This part clamps the skin and air bladder at each end of an inflated ball and carries the hub. Radii count from the axle. Inside the ball lies a ring with a 270 mm bore radius. Its land, out to 281 mm, stands 1.3 mm above the bladder's seat and has 40 M5 threads and two 5 mm pins at 277 mm. The bladder, 0.8 to 1.2 mm thick, starts at 281.5 mm; an O-ring under it lies in a groove centred at 286.4 mm. The 2 mm cloth ends in a 3 mm cord centred at 291.1 mm and pulls outward with up to 13 N/mm. On the outside sits a hub with a 269.7 mm pilot radius, a 305 mm rim, 64 M4 screws at 297 mm and its own O-ring at 288 mm. Two a year.

The metal stop, the air seal and the cloth's grip need different heights on one face, so I rout the ring from a laser-cut 6061 blank, first on the hub's side, then on the skin's.

A step 1.7 mm high meets the inner ring's 1.3 mm land. Together they make the 3 mm of cloth and bladder, so the screws close metal on metal. From 283 to 289 mm a band stands 0.3 mm prouder and presses the bladder on its O-ring.

Outside that, a groove 4.2 mm wide and 3 mm deep holds the cord, and a 0.6 mm bead squeezes the cloth by 30 %. The ring is 8 mm thick. Counterbores sink the M5 heads below the hub's face, and the M4 threads lie outside both air seals, so they can go right through.

CAD program (CadQuery, mm):

```python
"""Outer ring."""

import cadquery as cq

CUFF_T = 2
OPENING_R = 270
OUTER_RING_T = 8
RING_LEAD_IN = 1.5
RING_SCREWS = 40
RING_SCREW_R = 277
SEAL_BAND_R, STEP_R, SEAL_BAND_H = 283, 289, 0.3  # the band stands proud, so that a thick bladder can't hold the rings apart
GRIP_BEAD = (301, 2, 0.6)  # radius, width, height: it squeezes the cuff by 30 %
CORD_D, CORD_GROOVE_W = 3, 4.2
HUB_R = 305
RIM_SCREWS, RIM_SCREW_R = 64, 297
EDGE = 0.5  # lead-in chamfers
CLEAR = {3: 3.4, 4: 4.5, 5: 5.5, 6: 6.6, 8: 9}
BACK = cq.Plane((0, 0, -OUTER_RING_T), (-1, 0, 0), (0, 0, -1))

STEP_H = CUFF_T - SEAL_BAND_H


def bead(sizes, z):
    r, width, height = sizes
    return [(r - width / 2, z), (r - width / 2, z + height), (r + width / 2, z + height), (r + width / 2, z)]


def make_outer_ring():
    """z = 0 is the face on the cuff. The step reaches past the cuff's edge to the bladder, so that no cloth lies in the seal."""
    step = [(OPENING_R + RING_LEAD_IN, -OUTER_RING_T), (OPENING_R, -OUTER_RING_T + RING_LEAD_IN), (OPENING_R, STEP_H),
            (SEAL_BAND_R, STEP_H), (SEAL_BAND_R, CUFF_T), (STEP_R, CUFF_T)]
    groove_r = STEP_R + CORD_GROOVE_W
    groove = [(STEP_R, -CORD_D), (groove_r, -CORD_D), (groove_r, -EDGE), (groove_r + EDGE, 0)]
    rim = [(HUB_R - EDGE, 0), (HUB_R, -EDGE), (HUB_R, -OUTER_RING_T)]
    ring = (
        cq.Workplane("XZ")
        .polyline(step + groove + bead(GRIP_BEAD, 0) + rim)
        .close()
        .revolve(360, (0, 0), (0, 1))
    )
    return (
        ring.copyWorkplane(cq.Workplane(BACK))
        .polarArray(RING_SCREW_R, 180 / RING_SCREWS, 360, RING_SCREWS)
        .cboreHole(CLEAR[5], 9.5, 5.5)
        .copyWorkplane(cq.Workplane(BACK))
        .polarArray(RING_SCREW_R, 90, 360, 2)
        .hole(5.3)
        .copyWorkplane(cq.Workplane(BACK))
        .polarArray(RIM_SCREW_R, 0, 360, RIM_SCREWS)
        .hole(4)
    )


result = make_outer_ring()
```
